At the front right corner of an indoor carrier a gap shows between hood, deck and frame wall, above the wheel. One trim closes it; 100 a year.

Datum: vehicle's middle on the floor, x rearward, y right, z up.
- Wall: outer face y 139, front edge x -300.
- Hood: 2 mm sheet. Its outer skin lies in the upright plane through (x -300, y 139) and (-260, 216). Its lower edge rises from z 163 at y 139 to z 197 at y 170.
- Deck: underside z 188, front edge x -281 as far as y 169. Two 2.9 mm tapping screws come down through it at (-275.5, 146) and (-268.5, 153).
- Wheel: axis x -213, z 90. Tread radius 90 from y 156 outward, rim radius 85 from y 152. Stay clear.
- The visible face must be flush with the hood's skin. It carries no load.

Slanted faces meet here at odd angles, and a hundred pieces don't repay a mould. Powder-printed PA12 makes the shape without a tool, holds tapping screws and takes paint.

The body is a solid wedge under the deck. Its lower face climbs from z 150 at the wall to z 188 at y 171, because the wheel stands below. At the rear end, x -264, the wedge is 95 mm from the wheel's axis where the tread begins, so 5 mm stay free.

Behind the hood the body stands 2.5 mm back from the skin plane: 2 mm for the sheet and 0.5 mm of play. Below the hood's edge a band comes forward to the plane, so the corner looks like one surface. The band's top follows the slanted edge about 1 mm below it, and passes in front of the deck with 0.3 mm to spare.

Two pilot holes, 2.3 mm wide and 10 mm deep, take the screws from above.

CAD program (CadQuery, mm):

```python
"""Corner trim right."""

import math
import cadquery as cq

FRONT = -300
HALF_W = 216
FRONT_CORNER = -260
DECK_Z, DECK_T = 188, 8
DECK_TOP = DECK_Z + DECK_T
WALL_IN, WALL_T = 131, 8
WALL_OUT = WALL_IN + WALL_T
JAMB_Z = 163  # the hood's lowest edge, at the wall
TRIM_END, TRIM_FOOT, TRIM_SCREWS = -264, 150, ((-275.5, 146), (-268.5, 153))
SHEET = 2
BROW_X = -284
BROW_Y = WALL_OUT + (HALF_W - WALL_OUT) * (BROW_X - FRONT) / (FRONT_CORNER - FRONT)
SCREW_DRILL, SCREW_DEPTH = 2.3, 10


def behind_face(gap):
    """The space behind the slanting front face, at a distance gap from it."""
    run, rise = FRONT_CORNER - FRONT, HALF_W - WALL_OUT
    x = FRONT + gap * math.hypot(run, rise) / rise
    return (
        cq.Workplane("XY", origin=(0, 0, TRIM_FOOT))
        .polyline([(x, WALL_OUT), (x + run, WALL_OUT), (x + run, HALF_W)])
        .close()
        .extrude(DECK_TOP - TRIM_FOOT)
    )


band = [(WALL_OUT, TRIM_FOOT), (BROW_Y - 1.2, TRIM_FOOT + (DECK_Z - TRIM_FOOT) * (1 - 2.2 / (BROW_Y + 1 - WALL_OUT))), (BROW_Y - 1.2, DECK_TOP - 1.3), (WALL_OUT, JAMB_Z - 1)]

trim = (
    cq.Workplane("YZ", origin=(FRONT, 0, 0))
    .polyline([(WALL_OUT, TRIM_FOOT), (BROW_Y + 1, DECK_Z), (WALL_OUT, DECK_Z)])
    .close()
    .extrude(TRIM_END - FRONT)
    .intersect(behind_face(SHEET + 0.5))  # room for the hood
)
brow = (
    cq.Workplane("YZ", origin=(FRONT, 0, 0))
    .polyline(band)
    .close()
    .extrude(BROW_X + 2.7 - FRONT)
    .intersect(behind_face(0))
)
trim = trim.union(brow)

# blind screw holes from the deck, with the drill's point
r = SCREW_DRILL / 2
drill = (
    cq.Workplane("XZ")
    .polyline([(0, 0), (r, 0), (r, -SCREW_DEPTH), (0, -SCREW_DEPTH - 0.3 * SCREW_DRILL)])
    .close()
    .revolve(360, (0, 0), (0, 1))
)
for x, y in TRIM_SCREWS:
    trim = trim.cut(drill.translate((x, y, DECK_Z)))

result = trim
```
